Please design the plate that carries everything on a small quadcopter with its rotors underneath. Datum: craft centre, x right as seen from the front, y to the tail. Motor axes are at (±23, ±23), each with three M1.4 screws on a 6.6 mm circle, one pointing outward. The front right and rear left motors bolt on directly. The rear right one hangs below on M2 screws at (20.3, 13.5) and (15.4, 29.7), the front left one diagonally opposite; a driver must reach their motor screws from above.

More M2 screws:
- board: 18.0 out on each axis
- guard posts: (±52.2, 0), (±12.8, ±58.5)
- tail mount, 21 wide between its screws: (±12.8, 25.4 / 35.4 / 50.8)
- nose mounts, 18 wide over the camera: (±11.4, -40.3), (0, -25)

An upright USB socket at (0, 13.4) needs access. A firm landing pushes each side post up with 21 N. Dry indoor use; 300 a year.

One flat piece can reach every screw, so I rout it from 2 mm FR4, which is stiff and needs no tool of its own.

The side posts set the strength. Each stands under an outrigger 4.6 mm wide. A 1.6 mm spare hole leaves 3.0 mm of width, 27 mm from the post: 21 × 27/(3.0 × 2²/6) = 284 MPa, against about 400 MPa for the laminate.

The middle is a square on its corner, with arms running out to the motors, 4.8 mm wide at the narrowest, beside the gusset windows. Two rails at each end, 21.4 mm apart, leave room for camera and tail mount and carry the end posts. The nose rails are 4.1 mm wide and the tail rails 4.5 mm, with close 2.1 mm holes to save their edges. Small lugs widen the nose rails at the mount screws.

Over each hung motor I cut a three-lobed window, 2.7 mm wide in the lobes, for the driver. The rear window has fuller outer corners, for the USB socket. Inside corners have at least 0.8 mm radius, for a 1.6 mm cutter.

The part in build123d (millimetres):

```python
"""Main plate."""

import math
from build123d import *

M2_CLOSE = 2.1  # in the narrow rails and strips
M14_CLEAR = 1.5
PLATE_T = 2.0
SPACER_L = 3.0
DROP = SPACER_L + PLATE_T  # of the lower pair of motors
SIDE_POST_X = 52.2
RAIL_X, END_POST_Y = 12.8, 58.5
MOTOR_XY = 23.0
MOTOR_PCD = 6.6  # three M1.4, the mount of 08xx to 11xx motors
LOBE_R, HUNG_LOBE_R = 2.0, 2.5
SHAFT_HOLE = 3.2
ACCESS_D = 2.7
INSIDE_R = 0.8
OUTRIGGER_W, OUTRIGGER_END = 4.6, 55.0
CORE = 23.3  # the middle is a square on its corner, x + y = CORE
ARM = 3.9  # in a quarter, the arm's edge toward the outrigger is x - y = ARM
RAIL_IN, NOSE_RAIL_OUT, TAIL_RAIL_OUT = 10.7, 14.8, 15.2
RAIL_END = 60.7
RAIL_ROOT_Y = 32.8
TAB_ROOT, TAB_TIP, TAB_END = 3.3, 1.9, 27.3
SPARE_HOLE_D, SPARE_HOLE_AT = 1.6, 25.2
WINDOW_IN, WINDOW_HALF, WINDOW_OUT, WINDOW_SLANT = 7.8, 5.7, 16.0, 17.8
USB_WINDOW_SLANT = 19.0
SLOT_L, SLOT_W, SLOT_EYE = 10.2, 5.6, 7.2
GUSSET_WINDOW = [(14.8, 17.6, INSIDE_R), (18.4, 21.6, INSIDE_R), (16.4, 26.0, INSIDE_R), (14.8, 26.0, INSIDE_R)]
HANGERS = [(20.3, 13.5), (15.4, 29.7)]  # the screws of a motor plate
EAR_R = 2.3
TAIL_SCREW_Y = [25.4, 35.4, 50.8]
MOUNT_SCREW_X, MOUNT_SCREW_Y, MOUNT_REAR_Y = 11.4, -40.3, -25.0
LUG_R = 2.1
STACK_PITCH = 25.5  # the whoop board standard
ROTORS = {"front right": (MOTOR_XY, -MOTOR_XY, 0, -9), "rear right": (MOTOR_XY, MOTOR_XY, DROP, 62),
          "rear left": (-MOTOR_XY, MOTOR_XY, 0, 122), "front left": (-MOTOR_XY, -MOTOR_XY, DROP, 132)}
SIDE_POSTS = [(SIDE_POST_X, 0), (-SIDE_POST_X, 0)]
NOSE_POSTS = [(RAIL_X, -END_POST_Y), (-RAIL_X, -END_POST_Y)]
TAIL_POSTS = [(RAIL_X, END_POST_Y), (-RAIL_X, END_POST_Y)]
END_POSTS = NOSE_POSTS + TAIL_POSTS
ALL_HANGERS = HANGERS + [(-x, -y) for x, y in HANGERS]
TAIL_SCREWS = [(sx * RAIL_X, y) for sx in (1, -1) for y in TAIL_SCREW_Y]
MOUNT_SCREWS = [(MOUNT_SCREW_X, MOUNT_SCREW_Y), (-MOUNT_SCREW_X, MOUNT_SCREW_Y)]


def polar(r, angle, about=(0, 0)):
    return (about[0] + r * math.cos(math.radians(angle)), about[1] + r * math.sin(math.radians(angle)))


STACK_SCREWS = [polar(STACK_PITCH / math.sqrt(2), 90 * k) for k in range(4)]


def motor_holes(x, y):
    """One of a motor's three screws points away from the craft's middle."""
    return [polar(MOTOR_PCD / 2, math.degrees(math.atan2(y, x)) + 120 * k, (x, y)) for k in range(3)]


def rounded(corners):
    """A face through corners (x, y, radius), facing +Z."""
    edges, ends = [], []
    for before, (x, y, r), after in zip(corners[-1:] + corners[:-1], corners, corners[1:] + corners[:1]):
        p = Vector(x, y)
        a, b = (Vector(*before[:2]) - p).normalized(), (Vector(*after[:2]) - p).normalized()
        half = math.radians(a.get_angle(b)) / 2
        ends.append((p + a * (r / math.tan(half)), p + (a + b).normalized() * (r / math.sin(half) - r), p + b * (r / math.tan(half))) if r else (p, p, p))
    for (start, middle, end), following in zip(ends, ends[1:] + ends[:1]):
        if start != end:
            edges.append(Edge.make_three_point_arc(start, middle, end))
        if (following[0] - end).length > 1e-6:
            edges.append(Edge.make_line(end, following[0]))
    face = Face(Wire(edges))
    return face if face.normal_at().Z > 0 else -face


def flipped(corners, sx, sy):
    return [(sx * x, sy * y, r) for x, y, r in corners]


def lobe_corners(hung):
    """Round a motor, from the arm to the rail; a lobe with a motor plate under it is larger, and has an ear for the hanger."""
    r = HUNG_LOBE_R if hung else LOBE_R
    tip = polar(MOTOR_PCD / 2 + 2 * r, 45, (MOTOR_XY, MOTOR_XY))
    shoulder = polar((tip[1] - (MOTOR_XY - MOTOR_PCD / 2 - r + 0.1)) / math.cos(math.radians(15)), -105, tip)
    throat = polar(3.1 * r, 195, tip)
    ear_x, ear_y = HANGERS[0]
    ear = [(ear_x + EAR_R, ear_y - EAR_R * (1 + math.sqrt(2)), EAR_R), (ear_x + EAR_R, shoulder[1] - 0.8, 1.2)]
    return (ear if hung else [(shoulder[1] + ARM, shoulder[1], 2)]) + [(*shoulder, r), (*tip, r), (*throat, 2)]


def plate_quarter(nose, hung):
    """A quarter of the main plate's outline, from the outrigger's end to the tab."""
    half, crotch, rail_out = OUTRIGGER_W / 2, (CORE + ARM) / 2, NOSE_RAIL_OUT if nose else TAIL_RAIL_OUT
    ear_root = (sum(HANGERS[0]) - EAR_R * math.sqrt(2) + ARM) / 2
    lug_x, flat = MOUNT_SCREW_X - LUG_R, LUG_R / 2
    foot = flat + RAIL_IN - lug_x
    lug = [(x, y - MOUNT_SCREW_Y, LUG_R) for x, y in ((RAIL_IN, foot), (lug_x, flat), (lug_x, -flat), (RAIL_IN, -foot))]
    return [(OUTRIGGER_END, half, 2), (CORE - half, half, 3), (crotch, crotch - ARM, INSIDE_R),
            *([(ear_root, ear_root - ARM, INSIDE_R)] if hung else []), *lobe_corners(hung),
            (rail_out, RAIL_ROOT_Y, 2), (rail_out, RAIL_END, 2), (RAIL_IN, RAIL_END, 2), *(lug if nose else []),
            (RAIL_IN, CORE - RAIL_IN, INSIDE_R), (TAB_ROOT, CORE - TAB_ROOT, 2), (TAB_TIP, TAB_END, 1.8)]


def window(slant):
    return rounded([(WINDOW_IN, -WINDOW_HALF, INSIDE_R), (slant - WINDOW_HALF, -WINDOW_HALF, 1.5), (WINDOW_OUT, WINDOW_OUT - slant, 1.5),
                    (WINDOW_OUT, slant - WINDOW_OUT, 1.5), (slant - WINDOW_HALF, WINDOW_HALF, 1.5), (WINDOW_IN, WINDOW_HALF, INSIDE_R)])


outline = rounded(plate_quarter(nose=False, hung=True) + flipped(plate_quarter(nose=False, hung=False), -1, 1)[::-1]
                  + flipped(plate_quarter(nose=True, hung=True), -1, -1) + flipped(plate_quarter(nose=True, hung=False), 1, -1)[::-1])
upper = [(x, y) for x, y, drop, _ in ROTORS.values() if not drop]
lower = [(x, y) for x, y, drop, _ in ROTORS.values() if drop]
with BuildPart() as plate:
    extrude(outline, amount=PLATE_T)
    with BuildSketch():
        RectangleRounded(SLOT_L, SLOT_W, INSIDE_R)
        Circle(SLOT_EYE / 2)
        for x, y in lower:  # the driver reaches a lower motor's screws through three lobes
            with Locations((x, y)):
                Circle(SHAFT_HOLE / 2)
                with PolarLocations(MOTOR_PCD / 4, 3, math.degrees(math.atan2(y, x))):
                    SlotCenterToCenter(MOTOR_PCD / 2, ACCESS_D)
        for angle in (0, 90, 180, 270):
            add(window(USB_WINDOW_SLANT if angle == 90 else WINDOW_SLANT).rotate(Axis.Z, angle))
        for x, y in upper + lower:
            add(rounded(flipped(GUSSET_WINDOW, x / MOTOR_XY, y / MOTOR_XY)))
    extrude(amount=PLATE_T, mode=Mode.SUBTRACT)
    with Locations(SIDE_POSTS + END_POSTS + TAIL_SCREWS + MOUNT_SCREWS + ALL_HANGERS + STACK_SCREWS + [(0, MOUNT_REAR_Y)]):
        Hole(M2_CLOSE / 2)
    with Locations([polar(SPARE_HOLE_AT, angle) for angle in (0, 90, 180)]):
        Hole(SPARE_HOLE_D / 2)
    with Locations(upper):
        Hole(SHAFT_HOLE / 2)
    with Locations([hole for x, y in upper for hole in motor_holes(x, y)]):
        Hole(M14_CLEAR / 2)

result = plate.part
```
